This is the fixed frame of a belt-driven axis whose beam travels through it; 1,000 are needed a year. From the beam's middle and underside (x along it from the frame's middle, y toward the drive, z up), two guide carriages offer their tops at z 96, x ±92.5, each with four M6 on 50 x 35 mm; the machine bolts on at z 117 with M6 at x ±40, ±80, ±120, y ±39.5. The pulley's axis is at y 93.5, with a 75 x 16 mm bearing up to z 106 and a motor above it (80 mm spigot, M8 at x ±37.5, y 60.5 and 119.5); 17 mm roller axles end at x ±68.6, y 84, z 94, and a drive housing closes on z 88. A 62 mm cover strip passes at z 109 and falls to z 92 by x ±187, and buffers strike at x ±162, z 79 to 91, with up to 7 kN. It passes 360 N m to the machine, and both carriages need grease from the side away from the drive.

One piece should hold guide, pulley and machine face in line, and a block for it would weigh 7.2 kg, mostly chips. I sand cast it in A356, T6, close to its shape, and mill the outside and the working faces. Drafted pockets between the carriages and over the rollers stay as cast.

The deck lies 3 mm under the mounting face, so only the bar over the beam touches the machine. Carriage seats 2 mm deep give each block a shoulder. Between them and the strip's trough 12 mm of floor remains, of which 5 mm lies under the M6 heads.

Two lugs, 44 wide and 15.5 mm thick, meet the buffers. Bending at the root is 7,000 × 9 / (44 × 15.5² / 6) = 36 MPa; with the floor's flexing and the notch I estimate a peak near 155, close to yield, so it needs a test. The root radius is 3 mm.

Cross drillings of 3 mm lead grease from the free side to each carriage.

The model, in build123d:

```python
"""Slide."""

import math
from build123d import *

PITCH = {3: 0.5, 5: 0.8, 6: 1, 8: 1.25}
TAP_DRILL = {3: 2.5, 5: 4.2, 6: 5, 8: 6.8}
CLEARANCE = {3: 3.4, 5: 5.5, 6: 6.6, 8: 9}
COUNTERBORE = {5: 9, 6: 11, 8: 15}
SLEEVE_D, SLEEVE_DEEP = 9, 2.1  # H7 seats for the user's centring sleeves
EDGE = 0.5  # broken edges and lead-ins
SEAT_PRESS = 0.02  # interference of a bearing or a dowel in aluminium
REAM_STOCK = 0.2  # on the diameter
MILLED_R = 3.5  # inside corners that a 6 mm cutter leaves
HEAD_SINK = 0.5  # screw heads lie this far under their faces
RAIL_Z = 56
BLOCK_X = 92.5
BLOCK_W = 48
BLOCK_H = 40
BLOCK_HOLES = (50, 35)
BLOCK_TOP = RAIL_Z + BLOCK_H
BLOCK_SEAT_L, BLOCK_SEAT_W = 88, 49  # the blocks lie against the near shoulder
BELT_PITCH = 5
BELT_Z = 47
BELT_BACK = 1.17
PULLEY_TEETH = 32
FEED = PULLEY_TEETH * BELT_PITCH
PITCH_R = FEED / (2 * math.pi)
PULLEY_Y = 93.5
ROLLER_D, ROLLER_Y = 84, 84
BEND_R = ROLLER_D / 2 + BELT_BACK
ROLLER_X = PITCH_R + BEND_R  # the belt wraps half the pulley
SLIDE_L, SLIDE_W, SLIDE_Z, SLIDE_TOP, SLIDE_CHAMFER = 360, 96, 94, 117, 1
MOUNT_X, MOUNT_Y, MOUNT_DEEP = (40, 80, 120), 39.5, 12  # M6; the outer ones with sleeve seats
DECK_L, DECK_TOP, DECK_CORNER_Y, DECK_SLOPE, DECK_CROWN_R = 307, 114, 114, 17, 320
WING_Z, CORNER_R = 99, 2
DECK_Z = 88  # joint with the housing
CORED_R, CORED_BOSS_R, CORED_X, CORED_Y, CORED_Z = 39, 15, 50, 53, 98  # cast pockets over the rollers
BAY_X, BAY_L, BAY_W, BAY_Z = 27, 32, 42, 100  # cast pockets between the carriages
CORED_H, CORED_DRAFT, CORED_CORNER, CORED_FILLET = 14, 3, 5, 3  # the sand that forms them
DECK_HOLES, WING_HOLES = ([(side * 140, y) for side in (-1, 1)] for y in (75.5, 95.5))  # M8 for accessories, blind and through
MOTOR_HOLES = [(side * 37.5, y) for side in (-1, 1) for y in (60.5, 119.5)]  # M8
MOTOR_RECESS_D, MOTOR_RECESS_DEEP, MOTOR_THREAD, BEARING_LIP_D = 80, 3, 16, 70
WELL_D = 20  # open holes over the rollers, with the axles' screws at the bottom
WELL_DEEP = 15
HOUSING_SCREWS = [(side * x, y) for side in (-1, 1) for x, y in ((112.5, 63), (51, 131.5))]
DOWELS = [(side * 109, 54) for side in (-1, 1)]
DOWEL_D = 6
DOWEL_IN = 12
DOWEL_SEAT_D = DOWEL_D - SEAT_PRESS  # in the slide
TROUGH_W, TROUGH_Z, WINDOW_W = 63, 108, 64  # the strip's way through the slide
NOSE_X, NOSE_L, NOSE_W, NOSE_Z, NOSE_R = 162, 15.5, 44, 79, 3  # lugs that meet the buffers
RAMP = [(135, TROUGH_Z), (148, 104.5), (NOSE_X, 97)]  # the floor falls close under the strip, to stay thick over the lug
PORT_Z = 103
PORT_DEEP = 7
DRILLING_D, OUTLET_D, PORT_PAST = 3, 2, 2  # the upright ports end flat, just under the drillings
NIPPLE_X, NIPPLE_RECESS_D, NIPPLE_RECESS_DEEP = 100, 12, 4  # takes a 7 mm socket
NIPPLE_THREAD = 5.5
NIPPLE_TAPPED = NIPPLE_RECESS_DEEP + NIPPLE_THREAD + 2
SPARE_PORT_Y = 65.5
AIR_X = -5
TOP_PORTS = [(-NIPPLE_X, SPARE_PORT_Y, DECK_TOP), (NIPPLE_X, SPARE_PORT_Y, DECK_TOP), (AIR_X, MOUNT_Y, SLIDE_TOP)]  # M5, plugged
ORING_SEAT_D = 15
ORING_SEAT_DEEP = 1.2
HOUSING_CORNER_Y, HOUSING_SLOPE = 90, 25
HOUSING_WALL = 5
CAVITY_R = ROLLER_D / 2 + 1
HOUSING_R = 26  # inside corners clear a 50 mm cutter
TEETH_W = 77
FLANGE_L = 4.5
BEARING_6009 = (45, 54.6, 75, 16, 8.7)  # bore, inner ring, outside, width, ball
PULLEY_BEARING_Z = TEETH_W / 2 + FLANGE_L  # their inner faces, from the belt's middle
BEARING_LIP_Z = BELT_Z + PULLEY_BEARING_Z + BEARING_6009[3]
BEARING_6203 = (17, 24.4, 40, 12, 6.7)
AXLE_SEAT = 6
BAR_Y, BAR_T, BAR_L, BAR_Z = 27, 5, 304, 106  # sliding bars
BAR_FOOT_X, BAR_FOOT_Z = 140, 103  # their ends carry the strip clear of the ramps' brows and round corners
BAR_TAB_X, BAR_TAB_L, BAR_TAB_DEEP = 50, 20, 4
BAR_GROOVE_W, BAR_SLOT_L = BAR_T + 0.4, BAR_TAB_L + BAR_T
COVER_W = 65
COVER_T = 3
COVER_TOP = SLIDE_TOP - 0.5  # cover and end pieces stay under the mounting face
REBATE_W, REBATE_Z = COVER_W + 0.5, COVER_TOP - COVER_T
END_SCREW_Y = 40
END_SCREW_Z = 107
END_THREAD = 8
DOWN = (Align.CENTER, Align.CENTER, Align.MAX)
UP = (Align.CENTER, Align.CENTER, Align.MIN)
SIDES = (-1, 1)


def bore(d, depth):
    """A blind hole under each location."""
    Cylinder(d / 2, depth, align=DOWN, mode=Mode.SUBTRACT)


def seat(d, depth):
    """A fitting bore with a lead-in."""
    bore(d, depth)
    Cone(d / 2, d / 2 + EDGE, EDGE, align=DOWN, mode=Mode.SUBTRACT)


def reamed(d, depth):
    """A blind pin hole; the drill goes 1 deeper than the reamer."""
    seat(d, depth)
    bore(round(d) - REAM_STOCK, depth + 1)


def tapped(size, depth):
    """A blind thread, with its core hole three pitches deeper."""
    bore(size, depth)
    bore(TAP_DRILL[size], depth + 3 * PITCH[size])


def area(u0, u1, v0, v1, mode=Mode.ADD):
    """A rectangle between limits, in the open sketch."""
    with Locations(((u0 + u1) / 2, (v0 + v1) / 2)):
        Rectangle(abs(u1 - u0), abs(v1 - v0), mode=mode)


def facing(way, *points):
    """Locations at the points, with their z axes pointing that way."""
    return [Plane(point, z_dir=way).location for point in points]


def on_top(z, places):
    return facing((0, 0, 1), *[(x, y, z) for x, y in places])


def underneath(z, places):
    return facing((0, 0, -1), *[(x, y, z) for x, y in places])


BLOCK_PLACES = [(a * BLOCK_HOLES[0] / 2, b * BLOCK_HOLES[1] / 2) for a in SIDES for b in SIDES]
BLOCK_SCREWS = [(side * BLOCK_X + x, y) for side in SIDES for x, y in BLOCK_PLACES]
ROLLERS = [(side * ROLLER_X, ROLLER_Y) for side in SIDES]
PULLEY = [(0, PULLEY_Y)]
MOUNT_HOLES = [(a * x, b * MOUNT_Y) for b in SIDES for a in SIDES for x in MOUNT_X[::a]]
SLEEVE_SEATS = [(x, y) for x, y in MOUNT_HOLES if abs(x) == MOUNT_X[-1]]
ORINGS = [(side * (BLOCK_X + NIPPLE_X) / 2, 0) for side in SIDES]
END_SCREWS = [(side * END_SCREW_Y, END_SCREW_Z) for side in SIDES]


def deck_plan():
    """Square ends, sloping shoulders and a round crown."""
    peak = DECK_CORNER_Y + DECK_L / 2 * math.tan(math.radians(DECK_SLOPE))
    with BuildSketch() as plan:
        Polygon((-DECK_L / 2, SLIDE_W / 2), (DECK_L / 2, SLIDE_W / 2), (DECK_L / 2, DECK_CORNER_Y), (0, peak),
                (-DECK_L / 2, DECK_CORNER_Y), align=None)
        fillet(plan.vertices().sort_by(Axis.Y)[-1], DECK_CROWN_R)
        fillet([v for v in plan.vertices() if abs(v.Y - DECK_CORNER_Y) < EDGE], CORNER_R)
    return plan.sketch


def slide_plan():
    """The bar over the beam, with a window for the strip at each end, and the deck beside it."""
    with BuildSketch() as plan:
        Rectangle(SLIDE_L, SLIDE_W)
        add(deck_plan())
        for side in SIDES:
            area(side * NOSE_X, side * SLIDE_L, -WINDOW_W / 2, WINDOW_W / 2, Mode.SUBTRACT)
        fillet([v for v in plan.vertices() if abs(v.X) < SLIDE_L / 2 - EDGE and v.Y < SLIDE_W / 2 + EDGE], MILLED_R)
    return plan.sketch


def housing_back():
    """A bar along the beam, a bulge round each roller, and a slope from each bulge to the middle."""
    bulge, slope = CAVITY_R + HOUSING_WALL, math.radians(HOUSING_SLOPE)
    x, y = ROLLER_X + bulge * math.sin(slope), ROLLER_Y + bulge * math.cos(slope)
    with BuildSketch() as back:
        area(-SLIDE_L / 2, SLIDE_L / 2, SLIDE_W / 2, HOUSING_CORNER_Y)
        Polygon(ROLLERS[0], ROLLERS[1], (x, y), (0, y + x * math.tan(slope)), (-x, y), align=None)
        with Locations(*ROLLERS):
            Circle(bulge)
        fillet([v for v in back.vertices() if abs(v.X) < DECK_L / 2 and abs(v.Y - HOUSING_CORNER_Y) < EDGE], HOUSING_R)
    return back.sketch


def housing_plan():
    """Its ends and its crown are flush with the deck's."""
    with BuildSketch() as plan:
        add(housing_back())
        add(deck_plan(), mode=Mode.INTERSECT)
        fillet([v for v in plan.vertices() if abs(v.X) > DECK_L / 2 - EDGE and v.Y > ROLLER_Y], CORNER_R)
    return plan.sketch


def slide_pockets():
    """The rooms that stay as cast in the slide's underside."""
    with BuildPart() as pockets:
        with BuildSketch(Plane.XY.offset(CORED_Z - CORED_H)) as horseshoe:
            with Locations(ROLLERS[1]):
                Circle(CORED_R)
                Circle(CORED_BOSS_R, mode=Mode.SUBTRACT)
            area(0, ROLLER_X, ROLLER_Y - CORED_BOSS_R, ROLLER_Y + CORED_BOSS_R, Mode.SUBTRACT)  # ties the axle's boss to the pulley's
            area(CORED_X, DECK_L, CORED_Y, DECK_L, Mode.INTERSECT)
            fillet([v for v in horseshoe.vertices() if v.X < CORED_X + EDGE or v.Y < CORED_Y + EDGE], CORED_CORNER)
        with BuildSketch(Plane.XY.offset(BAY_Z - CORED_H)):
            with Locations((BAY_X, 0)):
                RectangleRounded(BAY_L, BAY_W, CORED_CORNER)
        extrude(amount=CORED_H, dir=(0, 0, 1), taper=CORED_DRAFT)
        fillet(pockets.edges().filter_by_position(Axis.Z, CORED_Z - EDGE, BAY_Z + EDGE), CORED_FILLET)
        mirror(about=Plane.YZ)
    return pockets.part


def strip_ramp():
    """The room over the rear ramp, by which the strip leaves the trough."""
    with BuildPart() as ramp:
        for (x0, z0), (x1, z1) in zip(RAMP, RAMP[1:]):
            fall = Vector(x1 - x0, 0, z1 - z0)
            with BuildSketch(Plane.XY.offset(z0)):
                with Locations((x0, 0)):
                    RectangleRounded(SLIDE_L / 2, TROUGH_W, MILLED_R, align=(Align.MIN, Align.CENTER))
            extrude(amount=fall.length, dir=fall.normalized())
    return ramp.part


def lug_plan(grown=0):
    """The rear lug from below, grown at its back and sides."""
    with BuildSketch() as plan:
        area(NOSE_X - NOSE_L - grown, NOSE_X, -NOSE_W / 2 - grown, NOSE_W / 2 + grown)
        fillet(plan.vertices().group_by(Axis.X)[0], NOSE_R + grown)
    return plan.sketch


def stop_lug():
    """The rear lug with its rounded root, on a patch of the slide's floor."""
    with BuildPart() as lug:
        extrude(Plane.XY.offset(SLIDE_Z) * lug_plan(NOSE_R + EDGE), amount=EDGE)
        extrude(Plane.XY.offset(SLIDE_Z) * lug_plan(), amount=NOSE_Z - SLIDE_Z)
        root = lug.edges().filter_by_position(Axis.Z, SLIDE_Z - 0.01, SLIDE_Z + 0.01)
        fillet([edge for edge in root if edge.center().X > NOSE_X - NOSE_L - EDGE and abs(edge.center().Y) < NOSE_W / 2 + EDGE], NOSE_R)
    return lug.part


near = -SLIDE_W / 2
with BuildPart() as slide:
    extrude(Plane.XY.offset(SLIDE_Z) * slide_plan(), amount=SLIDE_TOP - SLIDE_Z)
    with BuildSketch(Plane.YZ):
        area(-near, DECK_L, DECK_TOP, SLIDE_TOP)  # the deck lies under the mounting face
        area(ROLLER_Y, DECK_L, SLIDE_Z, WING_Z)
    extrude(amount=SLIDE_L / 2, both=True, mode=Mode.SUBTRACT)
    chamfer(slide.edges().group_by(SortBy.LENGTH)[-1], SLIDE_CHAMFER)
    extrude(Plane.XY.offset(DECK_Z) * housing_plan(), amount=WING_Z - DECK_Z)
    with PolarLocations(0, 2):
        add(stop_lug())
    add(slide_pockets(), mode=Mode.SUBTRACT)

    with Locations((0, 0, SLIDE_TOP)):  # the strip's trough, and a rebate for the cover
        Box(SLIDE_L, TROUGH_W, SLIDE_TOP - TROUGH_Z, align=DOWN, mode=Mode.SUBTRACT)
        Box(SLIDE_L, REBATE_W, SLIDE_TOP - REBATE_Z, align=DOWN, mode=Mode.SUBTRACT)
    with PolarLocations(0, 2):
        add(strip_ramp(), mode=Mode.SUBTRACT)
    with Locations(*[(0, side * BAR_Y, BAR_Z) for side in SIDES]):  # grooves for the sliding bars
        Box(2 * NOSE_X, BAR_GROOVE_W, TROUGH_Z - BAR_Z, align=UP, mode=Mode.SUBTRACT)
    with BuildSketch(Plane.XY.offset(BAR_Z)):
        with GridLocations(2 * BAR_TAB_X, 2 * BAR_Y, 2, 2):
            SlotOverall(BAR_SLOT_L, BAR_GROOVE_W)
    extrude(amount=-BAR_TAB_DEEP - EDGE, mode=Mode.SUBTRACT)
    with BuildSketch(Plane.XY.offset(BAR_Z)):  # deeper for the bars' feet
        with GridLocations(BAR_L, 2 * BAR_Y, 2, 2):
            SlotCenterToCenter(BAR_L - 2 * BAR_FOOT_X, BAR_GROOVE_W)
    extrude(amount=BAR_FOOT_Z - BAR_Z, mode=Mode.SUBTRACT)

    with BuildSketch(Plane.XY.offset(SLIDE_Z)):  # seats for square block 25, long
        with Locations(*[(side * BLOCK_X, (BLOCK_SEAT_W - BLOCK_W) / 2) for side in SIDES]):
            RectangleRounded(BLOCK_SEAT_L, BLOCK_SEAT_W, MILLED_R)
    extrude(amount=BLOCK_TOP - SLIDE_Z, mode=Mode.SUBTRACT)
    with Locations(*on_top(TROUGH_Z, BLOCK_SCREWS)):
        bore(CLEARANCE[6], TROUGH_Z - BLOCK_TOP)
        bore(COUNTERBORE[6], 6 + 2 * HEAD_SINK)
    with Locations(*on_top(SLIDE_TOP, MOUNT_HOLES)):
        tapped(6, MOUNT_DEEP)
    with Locations(*on_top(SLIDE_TOP, SLEEVE_SEATS)):
        bore(SLEEVE_D, SLEEVE_DEEP)
    for side in SIDES:  # for the end pieces
        with Locations(*facing((side, 0, 0), *[(side * SLIDE_L / 2, y, z) for y, z in END_SCREWS])):
            tapped(3, END_THREAD)

    with Locations(*on_top(DECK_TOP, PULLEY)):  # motor face
        seat(MOTOR_RECESS_D, MOTOR_RECESS_DEEP)
        bore(BEARING_LIP_D, DECK_TOP - DECK_Z)
    with Locations(*on_top(DECK_TOP, MOTOR_HOLES + DECK_HOLES)):
        tapped(8, MOTOR_THREAD)
    with Locations(*on_top(DECK_TOP, WING_HOLES)):
        bore(8, DECK_TOP - WING_Z)
    with Locations(*underneath(DECK_Z, PULLEY)):  # housing seat 6009, N7
        seat(BEARING_6009[2] - SEAT_PRESS, BEARING_LIP_Z - DECK_Z)
    with Locations(*on_top(DECK_TOP, ROLLERS)):
        bore(WELL_D, WELL_DEEP)
        bore(CLEARANCE[8], DECK_TOP - DECK_Z)
    with Locations(*underneath(DECK_Z, ROLLERS)):
        seat(BEARING_6203[0], AXLE_SEAT)
    with Locations(*on_top(DECK_TOP, HOUSING_SCREWS)):
        bore(CLEARANCE[6], DECK_TOP - DECK_Z)
        bore(COUNTERBORE[6], 6 + HEAD_SINK)
    with Locations(*underneath(DECK_Z, DOWELS)):
        reamed(DOWEL_SEAT_D, DOWEL_IN)

    with Locations(*facing((0, -1, 0), *[(side * NIPPLE_X, near, PORT_Z) for side in SIDES])):  # grease
        bore(NIPPLE_RECESS_D, NIPPLE_RECESS_DEEP)
        tapped(6, NIPPLE_TAPPED)
        bore(DRILLING_D, SPARE_PORT_Y - near)
    with Locations(*underneath(BLOCK_TOP, ORINGS)):
        bore(ORING_SEAT_D, ORING_SEAT_DEEP)
    with Locations(*facing((0, -1, 0), (AIR_X, near, PORT_Z))):  # sealing air
        tapped(5, PORT_DEEP)
        bore(DRILLING_D, MOUNT_Y - near)
    with Locations(*underneath(SLIDE_Z, [(x, 0) for x, _, _ in TOP_PORTS])):
        bore(OUTLET_D, PORT_Z - SLIDE_Z)
    for x, y, z in TOP_PORTS:
        with Locations((x, y, z)):
            bore(5, PORT_DEEP)
            bore(TAP_DRILL[5], z - PORT_Z + PORT_PAST)

result = slide.part
```
